Connect a toothed ring to a hydraulic motor's shaft. The datum is the shaft's shoulder, 30 mm in diameter; positive is outward. The shaft is 25 mm in diameter and 39 mm long, with an 8 × 7 × 32 key centred at 19.5 mm that stands 3 mm proud, and an M8 thread in its end. A 34 mm washer pulls the hub against the shoulder.

The ring is 15 mm thick, from -0.5 to 14.5 mm, with a bore of 106.4 mm. Inside it, four M10 hexagon heads on an 82.55 mm circle hold the motor; they stand still and reach out to 4.4 mm. Peak torque is 101 N m in both directions, and the track pulls sideways with 1.4 kN at the ring. Sludge gets everywhere. The hub must come off with a puller or by hand; 60 a year.

The bolt heads decide the shape. They stand inside the ring, so the flange that carries the ring can't lie in its middle. I put it at the outer face, 8 mm thick, from 6.5 to 14.5 mm, which leaves 2.1 mm over the heads. Its diameter is 106 mm, and a 3 mm chamfer at the outer rim takes the weld.

The hub's body is 46 mm in diameter, clear of the heads, with 7.2 mm of wall over the keyway. At 101 N m the key presses with 8.1 kN; on 3 mm of height and the 24 mm between its round ends that is 112 MPa, which stainless 316 stands.

The hub is 39.5 mm long, half a millimetre more than the shaft, so the washer clamps the hub and not the shaft's end. Fillets of 3 mm join flange and body. It is turned in one piece, and the keyway is broached right through.

The part in CadQuery (millimetres):

```python
"""Sprocket hub."""

import cadquery as cq

LEAD_IN = 0.5  # chamfer on bores, pilots and shaft ends
EDGE = 1  # chamfer on wheels and hubs
TRACK_Y = 100  # middle of each track
MOTOR_Y = 83
SHAFT_D = 25
SHAFT_SEAT = 10
SHAFT_L = 39
KEY_W = 8
KEYWAY = 3.3
RING_T = 15
HUB_FLANGE_D, HUB_FLANGE_T, HUB_D = 106, 8, 46  # the ring is welded to the flange on its outer face; the motor's bolt heads lie inside the ring
HUB_Y = MOTOR_Y + SHAFT_SEAT
HUB_FACE = TRACK_Y + RING_T / 2 - HUB_Y
HUB_L = SHAFT_L + 0.5  # it stands proud of the shaft, so that the washer clamps it


def make_sprocket_hub():
    back = HUB_FACE - HUB_FLANGE_T
    flange = (
        cq.Workplane("XY", origin=(0, 0, back))
        .circle(HUB_FLANGE_D / 2)
        .extrude(HUB_FLANGE_T)
        .faces(">Z").edges().chamfer(3 * EDGE)  # for the weld
        .faces("<Z").edges().chamfer(EDGE)
    )
    reach = HUB_D / 2 + 1
    roots = cq.selectors.BoxSelector(
        (-reach, -reach, back - 1), (reach, reach, HUB_FACE + 1), boundingbox=True
    )
    keyway = cq.Workplane("XY").box(
        SHAFT_D / 2 + KEYWAY, KEY_W, HUB_L, centered=(False, True, False)
    )
    return (
        cq.Workplane("XY")
        .circle(HUB_D / 2)
        .extrude(HUB_L)
        .faces("<Z or >Z").edges().chamfer(EDGE)
        .union(flange)
        .edges(roots).fillet(3 * EDGE)
        .faces(">Z").workplane(origin=(0, 0, 0)).hole(SHAFT_D)
        .faces("<Z").edges(cq.selectors.RadiusNthSelector(0)).chamfer(LEAD_IN)
        .cut(keyway)
    )


result = make_sprocket_hub()
```
